A mechanical bird opens its beak on every note. A thin upright rod inside it does this, and must be lifted by an arm that swings level beneath it.

- The arm is 3 mm thick, with a 2.0 mm hole. Its underside is height 0.
- The rod ends in a brass ball of 1.4 mm, whose centre rests at 8.2 mm.
- At rest the hole's axis is 1.9 mm beside the rod's. Each note brings it 0.87 mm nearer.
- That motion must raise the rod by about 0.5 mm, and let it sink again under a spring of less than 0.1 N.
- The bird turns on the rod's axis as it sings. Between songs the rod swings away sideways and later returns, so the ball must not catch on an edge.

We build 12 a year. The part should need no aligning about its own axis.

A level motion of 0.87 mm must become a lift of 0.5 mm, which asks for a slope of about 30°: 0.87 x tan 30° = 0.50 mm. A wedge would have to be aligned, whereas a cone works from every side and also guides the returning ball.

At 30° the ball slides back even under a weak spring, since the slope of 0.58 is well above the usual friction of about 0.2.

The cone is 4.4 mm across its rim. The ball touches it 1.55 mm from its axis at rest and about 0.7 mm at full lift. Both points lie well between the rim and the 0.6 mm flat at the tip.

I turn it from C45 steel and polish it, because the contact is small and repeats on every note. A 2.6 mm stem carries the head at the ball's height, and its shoulder sits on the arm. Below is a 1.95 mm spigot, 3 mm long, for soldering.

The model, in build123d:

```python
"""Lifting cone. Each note swings this cone under the foot of the bird's rod. The arm's underside, height 0 in the brief, is at Z = 33.2 here."""

from math import cos, radians, tan
from build123d import *

SEAM = 0.05
SEAT = 2
CONE_ARM_Z, CONE_ARM_THICK, CONE_OFFSET, CONE, CONE_SLOPE, ROD_FOOT_Z, ROD_FOOT = 33.2, 3, 1.9, 4.4, 30, 41.4, 1.4


def edge(points):
    """A line through two points, or an arc through three."""
    return Edge.make_line(*points) if len(points) == 2 else Edge.make_three_point_arc(*points)


def outline(runs):
    face = Face(Wire([edge(run) for run in runs]))
    return face if face.normal_at().Z > 0 else -face


def polygon(points):
    return outline(list(zip(points, [*points[1:], points[0]])))


def turned(start, *steps, edge_break=0.15):
    """A stepped round about Z from start; a step is (diameter, where it ends). Ends are chamfered, and a slight step becomes a lead-in."""
    points, z = [], start
    for diameter, end in steps:
        points += [(diameter / 2, z), (diameter / 2, end)]
        z = end
    for k in range(1, len(points) - 1, 2):
        rise = points[k + 1][0] - points[k][0]
        if abs(rise) < 0.13:
            low = k if rise > 0 else k + 1
            points[low] = (points[low][0], points[low][1] - rise)
    (r0, _), (r1, _) = points[0], points[-1]
    if edge_break:
        points = [(r0 - edge_break, start), (r0, start + edge_break), *points[1:-1], (r1, z - edge_break), (r1 - edge_break, z)]
    revolve(Plane.XZ * polygon([(0, start), *points, (0, z)]), Axis.Z)


slope = radians(CONE_SLOPE)
apex = ROD_FOOT_Z - ROD_FOOT / 2 / cos(slope) + CONE_OFFSET * tan(slope)
rim = apex - CONE / 2 * tan(slope)
with BuildPart() as cone:
    turned(CONE_ARM_Z, (SEAT - SEAM, CONE_ARM_Z + CONE_ARM_THICK), (2.6, rim - 0.5), (CONE, rim), edge_break=0)
    add(Solid.make_cone(CONE / 2, 0.3, (CONE / 2 - 0.3) * tan(slope), Plane.XY.offset(rim)))
    chamfer(cone.edges().sort_by(Axis.Z)[0], 0.15)

result = cone.part
```
